- Job: the moving platform of a small screw lift that carries a pile of microplates on four posts.
- Datum: the lead screw's axis.
- Nut: body 15.9 mm, flange underneath, three M3 threads on a 24 mm circle, the first toward +y.
- Guides: two bushes of 10 mm outside diameter on rods at x = ±23, y = 17.
- Posts: feet 12 mm (x) by 18 mm (y), centred at x = ±40.5, y = ±38. Each has two M3 threads, 5 mm either side of its centre along y.
- Two slotted switches, one above the other, sense the platform's height. Their forks reach in to x = 38.2; the slot is 3.2 mm wide at y = 10 and ends at x = 45.7. Their bodies span y = -2.3 to 22.3.
- A belt crosses beside the platform, with its near edge at x = -48.
- Load: 49 N in use and 133 N at stall, at worst on one post.
- Quantity: 800 a year, for indoor use.

The nut, bushes and posts must agree in position, or the lift binds. So outline, nut bore and both bush seats are milled in one set-up, from 6061 plate 5 mm thick.

The switch bodies would foul a plain rectangle, so the sides step in to x = ±36 between the posts. The ends step in too, which leaves a middle of 72 × 54 mm with four arms for the posts. The outside is 93 × 94 mm and clears the belt by 1.5 mm.

The arms join the middle at a diagonal neck, 7.1 mm wide between the 3.2 mm corner radii. If the whole stall force lands on one post, its lever is about 13 mm: 133 × 13.1 / (7.1 × 5² / 6) = 59 MPa, well within 6061.

A tab 1.6 mm thick grows out of the same plate to x = 44.5 and trips both switches, so no flag has to be fitted or adjusted. The nut's screws are countersunk from above.

The model, in CadQuery:

```python
"""Lifter plate."""

import cadquery as cq

sides = (-1, 1)  # near, far
CLEAR = {2.5: 2.9, 3: 3.4, 4: 4.5, 5: 5.5}
COUNTERSINK = 2.24  # ISO 10642 head, in screw diameters
lead_in = 0.3
corner_r = 3.2  # inside corners left by the 6 mm cutter
tight_r = 1.6  # and by the 3 mm cutter
flag_t = 1.6
post_x, post_y, post_size = 40.5, 38, (12, 18)
post_screw_y = 5
lifter_t = 5
lifter_notch_x, lifter_notch_y = 36, 27
rod_x = 23
rod_y = 17
lift_bush = dict(bore=8, outer=10, length=10, below=2)
hanger_y = 10
tab_end = 44.5
nut = dict(body=15.9, flange=30, flange_t=4, length=11, circle=24)

x, y = post_x + post_size[0] / 2, post_y + post_size[1] / 2
arm_x, arm_y = x - post_size[0] - 4, y - post_size[1] - 2

upright = cq.selectors.ParallelDirSelector(cq.Vector(0, 0, 1))
inside = cq.selectors.BoxSelector(
    (-lifter_notch_x - 1, -lifter_notch_y - 1, 0), (lifter_notch_x + 1, lifter_notch_y + 1, lifter_t)
)
tab_root = cq.selectors.BoxSelector(
    (lifter_notch_x - 0.5, hanger_y - flag_t, 0), (lifter_notch_x + 0.5, hanger_y + flag_t, lifter_t)
)

# body with an arm at each corner
plate = (
    cq.Workplane("XY")
    .rect(2 * lifter_notch_x, 2 * lifter_notch_y)
    .extrude(lifter_t)
    .rarray(x + arm_x, y + arm_y, 2, 2)
    .rect(x - arm_x, y - arm_y)
    .extrude(lifter_t)
    .edges(upright - inside)
    .fillet(1)
    .edges(upright & inside)
    .fillet(corner_r)
)

# trips both switches
tab = cq.Workplane("XY").center(tab_end / 2, hanger_y).rect(tab_end, flag_t).extrude(lifter_t)
plate = plate.union(tab).edges(upright & tab_root).fillet(tight_r)

plate = (
    plate.faces(">Z")
    .workplane(origin=(0, 0, 0))
    .pushPoints([(0, 0)])
    .hole(nut["body"] + 0.1)
    .polarArray(nut["circle"] / 2, 90, 360, 3)
    .cskHole(CLEAR[3], COUNTERSINK * 3, 90)
    # reamed holes with a lead-in
    .pushPoints([(s * rod_x, rod_y) for s in sides])
    .cskHole(lift_bush["outer"], lift_bush["outer"] + 2 * lead_in, 90)
    .pushPoints([(a * post_x, b * post_y + s * post_screw_y) for a in sides for b in sides for s in sides])
    .hole(CLEAR[3])
)

result = plate
```
